- Sits at the centre of a bevel differential, between two planet gears that face each other on one line.
- It keeps the inner ends of the two planet spindles in line and stops the gears from being pushed inward into tighter mesh.
- Spindles: 5.94 mm across, entering from both sides and ending 2 mm short of the middle. They spin in opposite directions.
- Gear faces: flat, 33.15 mm apart, each 17.5 mm across round a 6 mm bore. Total end float wanted: 0.1 mm.
- To each side, the tooth tips of another gear come within 9.6 mm of the spindles' axis.
- Load: up to 100 N along the axis when someone pushes on a pointer.
- One per model, 200 a year; lightly oiled.

Because the spindles turn against each other, the spacer is fixed to neither. It floats on both as a plain tube, cut from free-cutting steel bar, reamed and nickel-plated.

The length does the real work. At 33.05 mm it fills the space between the gear faces less 0.1 mm, so a push on a pointer ends on steel and doesn't wedge the teeth.

The bore is 6 mm right through, which gives both spindles the same 0.06 mm of play and lines them up from one reamed hole. The outside is 11 mm. That gives a 2.5 mm wall, stays well inside the 17.5 mm gear faces and clears the teeth at the sides by about 4 mm. After the 0.4 mm end chamfers each face has about 53 mm² of contact, so 100 N presses with under 2 MPa.

The model, in OpenSCAD:

```openscad
// Spacer.

$fn = 96;

FLOAT = 0.1;  // end float
EDGE = 0.4;
SPACER_D = 11;
SHAFT_D = 6;
SIDE_TEETH = 16;
PLANET_TEETH = 12;
DIFF_MODULE = 2.75;
DIFF_FACE = 9;

cone = atan2(PLANET_TEETH, SIDE_TEETH);
heel = DIFF_MODULE * norm([PLANET_TEETH, SIDE_TEETH]) / 2;
toe = heel - DIFF_FACE;
rise = -1.6 * DIFF_MODULE * toe / heel;
dish = toe * cos(cone) - rise * sin(cone);
SPACER_L = 2 * dish - FLOAT;

eps = 0.01;

module chamfered_cylinder(d, h, c) {
    rotate_extrude()
        polygon([
            [0, 0],
            [d / 2 - c, 0],
            [d / 2, c],
            [d / 2, h - c],
            [d / 2 - c, h],
            [0, h]
        ]);
}

difference() {
    chamfered_cylinder(SPACER_D, SPACER_L, EDGE);
    translate([0, 0, -eps])
        cylinder(d = SHAFT_D, h = SPACER_L + 2 * eps);
}
```
